This is the lower of two parallel plates that hold a drone's arms. 200 are needed a year, for outdoor use.

Datum: centre line y = 0, x toward the tail, inner face upward.

- Two front arms turn on 11.92 mm trunnions at (29.89, ±27.98), which reach 1.8 mm below the inner face. Each carries up to 400 N sideways.
- A lock pin in each arm, 12.5 mm from its pivot, has a 6.2 mm collar and below it a 3 mm stem that always hangs through the plate. At the arm's two stops it stands at (37.58, ±18.13) and (17.51, ±26.24). It must drop in while the arm is pressed against a stop, and hold 390 N.
- M3 standoffs, 5 mm across: (−40, ±16), (−13, ±18.67), (47, ±18.67), (9.66, ±35.02).
- Rear arm root: M3 at (59, ±16.5), 2.5 mm dowels at (59, ±11.7).
- Cable grommet for a 14 mm hole at (28, 0).
- As light as possible.

The arms load the plate in its own plane, so flat 7075 sheet, 1.5 mm thick, is enough. A trunnion presses on its hole with 400/(11.92 × 1.5) = 22 MPa. The lock collar bears only beside the stem's slot, on 2.9 mm of its width, with 390/(2.9 × 1.5) = 90 MPa. The laser cuts the outline, the screw holes and five windows that take out idle metal.

A laser edge is too rough for a running fit. The trunnion, lock and dowel holes are therefore finished in one set-up, which also keeps their spacing true: 12 mm, 6.5 mm and 2.52 mm.

A 3.3 mm arc slot joins each pair of lock holes, so the stem can travel with the arm while the collar cannot. The lock holes lie half a degree past the stops, which is 0.11 mm at that radius. The collar has 0.15 mm of play on each side, so it still enters, and it then holds the arm close to its stop. The plate is anodised black against weather.

The model, in build123d:

```python
"""Lower plate."""

from math import cos, radians, sin
from build123d import *

POD_CIRCLE = 293  # radius on which the three pods stand
ARM_SWEEP = 52  # front arms, from the nose
FRONT_REACH = 286.5  # from the folding axis to the pod
FOLD = 120
POD_X, POD_Y = -POD_CIRCLE / 2, POD_CIRCLE * sin(radians(60))
PIVOT_X, PIVOT_Y = POD_X + FRONT_REACH * cos(radians(ARM_SWEEP)), POD_Y - FRONT_REACH * sin(radians(ARM_SWEEP))
M3_CLEAR = 3.4
SLIP = 0.02
PLATE_T = 1.5
POST_D = 5
BOW_XS, NOSE_POST = (-13, 47), (-40, 16)  # posts
PLATE_OUTLINE, PLATE_ROUND = [(-45, 20), (-13, 24), (7, 40.5), (37, 38), (63.5, 19)], 5  # half of it
WINDOWS = [(-28.5, 25, 24), (3, 26, 30), (49, 17, 22)]  # x, length, width
SIDE_WINDOW, SIDE_ROUND = [(-6.5, 19), (11, 19), (10, 28), (3, 30), (-6.5, 22.5)], 2  # between the standoff at x = -13 and the one that stops the open arm, on each side
CABLE_X = 28
EYELET_HOLE = 14
SOCKET_D = 18.2
SOCKET_L = 20
PIVOT_D = 12
LOCK_R = 12.5
LOCK_HOLE = 6.5
LOCK_SLOT = 3.3
LOCK_OVERRUN = 0.5
STOP_ALONG, STOP_ASIDE = 18, (SOCKET_D + POST_D) / 2  # set against the locked arm in the play of its screws
STOP_X = PIVOT_X - STOP_ALONG * cos(radians(ARM_SWEEP)) - STOP_ASIDE * sin(radians(ARM_SWEEP))
STOP_Y = PIVOT_Y + STOP_ALONG * sin(radians(ARM_SWEEP)) - STOP_ASIDE * cos(radians(ARM_SWEEP))
FOLDED = radians(180 - ARM_SWEEP - FOLD)
POST_Y = PIVOT_Y - (STOP_ASIDE - (BOW_XS[1] - PIVOT_X) * sin(FOLDED)) / cos(FOLDED)  # the rear posts stop the folded arms
REAR_ROOT_X = 40
REAR_SHOULDER = 2
FLANGE_L = 6
EAR_Y = 16.5
DOWEL_D = 2.5
DOWEL_Y = 11.7
REAR_ROOT_L = REAR_SHOULDER + SOCKET_L
EAR_X = REAR_ROOT_L - FLANGE_L / 2
POSTS = [(x, s * y) for x, y in (NOSE_POST, (BOW_XS[0], POST_Y), (BOW_XS[1], POST_Y), (STOP_X, STOP_Y)) for s in (-1, 1)]
EARS, DOWELS = ([(REAR_ROOT_X + EAR_X, s * y) for s in (-1, 1)] for y in (EAR_Y, DOWEL_Y))


def both_sides(half, radius):
    """An outline that is symmetric about the x axis, with round corners."""
    face = Face(Wire.make_polygon([(x, -y) for x, y in half] + half[::-1]))
    return face.fillet_2d(radius, face.vertices())


def lock_place(side, folded):
    """Where the lock pin stands when the arm on that side is folded by so many degrees."""
    angle = radians(ARM_SWEEP + folded)
    return PIVOT_X + LOCK_R * cos(angle), side * (PIVOT_Y - LOCK_R * sin(angle))


PIVOTS = [(PIVOT_X, s * PIVOT_Y) for s in (-1, 1)]
LOCK_HOLES = [lock_place(s, folded) for s in (-1, 1) for folded in (-LOCK_OVERRUN, FOLD + LOCK_OVERRUN)]
locks = True
allowance = 0.0

with BuildPart() as piece:
    with BuildSketch():
        add(both_sides(PLATE_OUTLINE, PLATE_ROUND))
        for x, length, width in WINDOWS:
            with Locations((x, 0)):
                RectangleRounded(length, width, PLATE_ROUND, mode=Mode.SUBTRACT)
        for side in (-1, 1):
            window = Face(Wire.make_polygon([(x, side * y) for x, y in SIDE_WINDOW[::side]]))
            add(window.fillet_2d(SIDE_ROUND, window.vertices()), mode=Mode.SUBTRACT)
        for side in (-1, 1) * locks:
            SlotArc(Edge.make_three_point_arc(*[lock_place(side, a) for a in (0, FOLD / 2, FOLD)]), LOCK_SLOT, mode=Mode.SUBTRACT)
    extrude(amount=PLATE_T)
    with Locations(POSTS + EARS):
        Hole(M3_CLEAR / 2)
    with Locations((CABLE_X, 0)):
        Hole(EYELET_HOLE / 2)
    with Locations(PIVOTS):
        Hole((PIVOT_D - allowance) / 2)
    if not allowance:
        with Locations(DOWELS):
            Hole((DOWEL_D + SLIP) / 2)
    if locks:
        with Locations(LOCK_HOLES):
            Hole((LOCK_HOLE - allowance) / 2)

result = piece.part
```
